This is the housing of a small guided air cylinder; 2,000 a year. Heights are from its rear face, positions from the bore axis.

- A piston with 20 mm seals travels between heights 10 and 65 mm.
- Two covers of 20.9 mm, with O-rings, sit under 1 mm snap rings for a 21 mm bore. The covers' ring faces are at 2.8 and 75.2 mm, and the front cover reaches 77.4 mm.
- Two guide bushes at (-12.75, -12.75) and (12.75, 12.75): collar 8.94 mm, from 72.3 to 77.7 mm; shank 6.94 mm, down to 62.3 mm. Rods of 4.95 mm run on down to 20.5 mm.
- Two M5 socket screws, from either end, at (-12.75, 12.75) and (12.75, -12.75): the free corners of a 25.5 mm square, whose other two hold the guide bushes.
- M5 air fittings on the -y side, at heights 8 and 70 mm.
- Switch channels on three sides: mouth 12.2 mm, floor 13.8 x 2.3 mm, depth 5.8 mm.
- 10 bar; blows of 1.3 kN on a snap ring.
- Section at most 40 x 45 mm; a moving yoke comes down to 82.5 mm.

Undercut channels and long 5.8 mm holes run the whole length, so I extrude the section in 6063-T6 and saw it to 78 mm. That covers the front cover and the bush collars and leaves 4.5 mm under the yoke.

Milling adds the counterbores, bush seats and ports. The barrel and the 21 mm cover seats are fine-bored; the barrel is then honed and the body anodised. A 30° cone joins seat to barrel: it is the cover's shoulder and leads the piston seals in.

The wall behind the channels is 2.2 mm at the barrel, 1.7 mm at the cover seats, about 6.2 MPa at 10 bar, and 1.2 mm at the ring groove, which sees no pressure. The groove's wall offers the ring about 29 mm², so a 1.3 kN blow gives 45 MPa.

Each port has a flat floor, from which a 2 mm passage starts 0.8 mm inboard of the port's axis. It opens clear of the cover seat and short of the piston. The section also has a second pair of holes, 20 mm apart, which cuts into one bush seat. The bush seats therefore have room for retaining compound.

The model, in FreeCAD:

```python
"""Body."""

import math
import FreeCAD as App
import Part
from FreeCAD import Vector

BORE = 20  # H8 and Ra 0.4 when anodised
STROKE = 40
M3, M4, M5, M6 = 3, 4, 5, 6
PITCH = {M3: 0.5, M4: 0.7, M5: 0.8, M6: 1}
DRILL_ANGLE = 140
EDGE = 0.2  # broken edges and the mouths of threads
LEAD = 0.3  # lead-in of bores and spigots
SEAL_ANGLE = 30  # lead-in where a seal passes
SEAL_SLOPE = math.tan(math.radians(SEAL_ANGLE))
COAT_ROOM = 0.03  # barrel and cover seats are cut so much over size, and anodising takes 0.02 back
BODY_W = 36
DEAD_L = 38  # the two covers and the piston
BODY_L = DEAD_L + STROKE
BARREL_D = BORE + COAT_ROOM
CORNER_D = 47.5  # the circle that crowns all four corners
SHOULDER_Y = 20.5
PORT_FACE_Y = 22
BAND_W = 15.8
PROFILE_R = 0.4
CORNER_R = 2
CHANNEL_MOUTH = 12.2  # T-channels for the switches: left, right and back
CHANNEL_W = 13.8
CHANNEL_LIP = 14.5
CHANNEL_FLOOR = 12.2
CHANNEL_R = 1.2
CHANNEL_LIP_R = 0.3
CHANNEL_ANGLES = (0, 90, 180)
HOLE_PITCH = 25.5
SECOND_PITCH = 20
SECOND_Y = 15
HOLE_D = 5.8
HOLE_WAIST = 5.2  # where two holes run into each other
COUNTERBORE_D = 9
COUNTERBORE_DEPTH = 5.7  # the same in the rear face
CORNER_HOLES = [(x * HOLE_PITCH / 2, y * HOLE_PITCH / 2) for x, y in ((-1, -1), (-1, 1), (1, 1), (1, -1))]
SECOND_HOLES = [(x * SECOND_PITCH / 2, -SECOND_Y) for x in (1, -1)]
GUIDES = [(x, y) for x, y in CORNER_HOLES if x == y]
WAISTS = [(x * (HOLE_PITCH + SECOND_PITCH) / 4, -(HOLE_PITCH / 2 + SECOND_Y) / 2) for x in (1, -1)]
SEAT = 21  # H8 when anodised
SEAT_D = SEAT + COAT_ROOM
SEAT_DEPTH = 6.2  # a cone follows, as the cover's shoulder and the piston's lead-in
SEAT_CONE = (SEAT - BORE) / 2 / SEAL_SLOPE
SEAT_MOUTH = 0.4
RING_GROOVE_D = 22  # groove for a bore snap ring SB 21
RING_GROOVE_W = 1.2  # within 1.1 H13; its inner edge has a lead-in for the O-ring
COVER_DEPTH = 2.8  # the cover's face under the ring
NOTCH_D = 4  # lets a pick under the end of the snap ring; the same in the rear face
NOTCH_Y = 11.4
PORT_FROM_END = 8
PORT_Z = (PORT_FROM_END, BODY_L - PORT_FROM_END)
PORT_THREAD = 6
PORT_DRILLED = 8.5
PORT_DRILL_ANGLE = 180  # a flat floor, for the passage's drill to start on
PASSAGE_D = 2
PASSAGE_OFFSET = 0.8  # inboard of the port's axis, clear of the cover's seat
PASSAGE_Z = (PORT_Z[0] + PASSAGE_OFFSET, PORT_Z[1] - PASSAGE_OFFSET)
BUSH_SEAT_D = 7
BUSH_SEAT_DEPTH = 10.5  # under the counterbore's floor
BUSH_Z = BODY_L - COUNTERBORE_DEPTH
X_AXIS, Y_AXIS, Z_AXIS = Vector(1, 0, 0), Vector(0, 1, 0), Vector(0, 0, 1)


def revolved(*corners):
    """A solid of revolution about z, through corners given as (diameter, z)."""
    points = [Vector(d / 2, 0, z) for d, z in corners]
    section = Part.Face(Part.makePolygon(points + points[:1]))
    return section.revolve(Vector(0, 0, 0), Z_AXIS, 360)


def tapped_hole(thread, tapped, drilled, angle=DRILL_ANGLE):
    """The room of a blind tapped hole, from z = 0 downward, with its countersink and drill point."""
    core = thread - PITCH[thread]
    point = core / 2 / math.tan(math.radians(angle / 2))
    return revolved((0, 0), (thread + 2 * EDGE, 0), (thread, -EDGE), (thread, -tapped), (core, -tapped),
                    (core, -drilled), (0, -drilled - point))


def long_edges(shape, chosen):
    """The edges along the extrusion whose place (x, y) is chosen."""
    return [e for e in shape.Edges
            if e.BoundBox.ZLength > BODY_L / 2 and chosen(e.CenterOfMass.x, e.CenterOfMass.y)]


def body_profile(bore=BARREL_D):
    """The extrusion, over the length of the body."""
    half_w, half_mouth = CHANNEL_W / 2, CHANNEL_MOUTH / 2
    points = [Vector(x, y, 0) for x, y in (
        (CHANNEL_FLOOR, -half_w), (CHANNEL_LIP, -half_w), (CHANNEL_LIP, -half_mouth), (BODY_W, -half_mouth),
        (BODY_W, half_mouth), (CHANNEL_LIP, half_mouth), (CHANNEL_LIP, half_w), (CHANNEL_FLOOR, half_w))]
    channel = Part.Face(Part.makePolygon(points + points[:1])).extrude(Vector(0, 0, BODY_L))
    channel = channel.makeFillet(CHANNEL_LIP_R, long_edges(channel, lambda x, y: abs(x - CHANNEL_LIP) < 1e-3))
    channel = channel.makeFillet(CHANNEL_R, long_edges(channel, lambda x, y: abs(x - CHANNEL_FLOOR) < 1e-3))

    profile = Part.makeBox(BODY_W, BODY_W / 2 + SHOULDER_Y, BODY_L, Vector(-BODY_W / 2, -SHOULDER_Y, 0))
    band = Part.makeBox(BAND_W, PORT_FACE_Y, BODY_L, Vector(-BAND_W / 2, -PORT_FACE_Y, 0))
    profile = profile.fuse(band).removeSplitter()
    for angle in CHANNEL_ANGLES:
        profile = profile.cut(channel.rotated(Vector(0, 0, 0), Z_AXIS, angle))
    profile = profile.makeFillet(
        PROFILE_R, long_edges(profile, lambda x, y: max(abs(x), abs(y)) > BODY_W / 2 - 1e-3))
    profile = profile.common(Part.makeCylinder(CORNER_D / 2, BODY_L))
    profile = profile.makeFillet(
        CORNER_R, long_edges(profile, lambda x, y: math.hypot(x, y) > CORNER_D / 2 - 1e-3))

    profile = profile.cut(Part.makeCylinder(bore / 2, BODY_L))
    for x, y in CORNER_HOLES + SECOND_HOLES:
        profile = profile.cut(Part.makeCylinder(HOLE_D / 2, BODY_L, Vector(x, y, 0)))
    for x, y in WAISTS:
        profile = profile.cut(Part.makeCylinder(HOLE_WAIST / 2, BODY_L, Vector(x, y, 0)))
    return profile


# what is cut from each end
seat = revolved((0, 0), (SEAT_D + 2 * SEAT_MOUTH, 0), (SEAT_D, SEAT_MOUTH / SEAL_SLOPE), (SEAT_D, SEAT_DEPTH),
                (BARREL_D, SEAT_DEPTH + SEAT_CONE), (0, SEAT_DEPTH + SEAT_CONE))
end_tools = [
    Part.makeCylinder(RING_GROOVE_D / 2, RING_GROOVE_W, Vector(0, 0, COVER_DEPTH - RING_GROOVE_W)),
    Part.makeCone(SEAT_D / 2 + LEAD, SEAT_D / 2, LEAD / SEAL_SLOPE, Vector(0, 0, COVER_DEPTH)),
    Part.makeCylinder(NOTCH_D / 2, COVER_DEPTH, Vector(0, -NOTCH_Y, 0)),
]
for x, y in CORNER_HOLES + SECOND_HOLES:
    end_tools.append(Part.makeCylinder(COUNTERBORE_D / 2, COUNTERBORE_DEPTH, Vector(x, y, 0)))
    end_tools.append(Part.makeCone(COUNTERBORE_D / 2 + EDGE, COUNTERBORE_D / 2, EDGE, Vector(x, y, 0)))
end_work = seat.multiFuse(end_tools).removeSplitter()

body = body_profile()
body = body.cut(end_work)
body = body.cut(end_work.mirror(Vector(0, 0, BODY_L / 2), Z_AXIS))
for x, y in GUIDES:
    body = body.cut(Part.makeCylinder(BUSH_SEAT_D / 2, BUSH_SEAT_DEPTH, Vector(x, y, BUSH_Z - BUSH_SEAT_DEPTH)))
    body = body.cut(Part.makeCone(BUSH_SEAT_D / 2, BUSH_SEAT_D / 2 + LEAD, LEAD, Vector(x, y, BUSH_Z - LEAD)))
port = tapped_hole(M5, PORT_THREAD, PORT_DRILLED, PORT_DRILL_ANGLE)
for z in PORT_Z:
    place = App.Placement(Vector(0, -PORT_FACE_Y, z), App.Rotation(X_AXIS, 90))
    body = body.cut(port.transformed(place.toMatrix()))
for z in PASSAGE_Z:
    body = body.cut(Part.makeCylinder(PASSAGE_D / 2, PORT_FACE_Y, Vector(0, -PORT_FACE_Y, z), Y_AXIS))

result = body.removeSplitter()
Part.show(result)
```
